Dust that settles on top of a rail's wall must not reach the balls beside it, and this part wipes it away as the carriage moves. Take y from the mid-plane and z from the bed. The wall's top has its inner edge at y 31, z 30.5, runs flat to y 33.84, and from there falls outwards at 30°. The part is fixed to a steel strip on the carriage, whose face stands at y 30.8 from z 31 to 39. The strip is 97 mm long, and its ends bend inwards over the last 1.6 mm. A saddle overhead leaves free the room below a line from y 32, z 36.5 to y 37, z 31.5. The speed is 1.2 m/s, with grease about, and drag should be low. There is one on each side, which makes 6,000 a year.

The wiping edge is straight and the section constant, so an extruded profile cut to length does the job with no mould. NBR stands the grease.

A foot 3 mm high is bonded to the strip. From it a leaf reaches out over the wall's flat top and down to y 35.5, so it wipes outwards of the gap. Unloaded, its edge would lie 0.5 mm below the wall's surface, and that is its press. The leaf thins from about 1.2 mm to 0.9 mm at the edge, which keeps it soft and the drag low. The whole section stays under the saddle's sloping line. At 93.8 mm long, it ends where the strip's bends begin.

The part in CadQuery (millimetres):

```python
"""Top seal lip."""

import math
import cadquery as cq

RAIL_H = 30.5
FLANK_Y = 42.5
SHOULDER_Z = 25.5
SLOPE = math.tan(math.radians(30))
CREST_Y = FLANK_Y - (RAIL_H - SHOULDER_Z) / SLOPE
BLOCK_L = 75
BLOCK_W = 60
CAP_T = 11
CAP_SCREW_Z = 35
LIP_PRESS = 0.5
STRIP_T, STRIP_H, STRIP_R = 0.8, 8, 0.8
LIP_TOP, LIP_Y = 34.2, 35.5
CAP_END = BLOCK_L / 2 + CAP_T
LIP_L = 2 * (CAP_END - STRIP_T - STRIP_R)


def rail_top(y):
    return RAIL_H - (y - CREST_Y) * SLOPE


def lip_section():
    """Bonded to the strip; its edge wipes the sloping top of the rail's wall."""
    y, low, edge = BLOCK_W / 2 + STRIP_T, CAP_SCREW_Z - STRIP_H / 2 + 0.2, rail_top(LIP_Y) - LIP_PRESS
    return [(y, low), (CREST_Y - 0.2, low), (LIP_Y, edge), (LIP_Y + 0.7, edge + 0.6), (CREST_Y + 0.5, low + 1.1), (y + 1.6, low + 1.7), (y + 1.2, LIP_TOP), (y, LIP_TOP)]


lip = cq.Workplane("YZ").polyline(lip_section()).close().extrude(LIP_L / 2, both=True)

result = lip
```
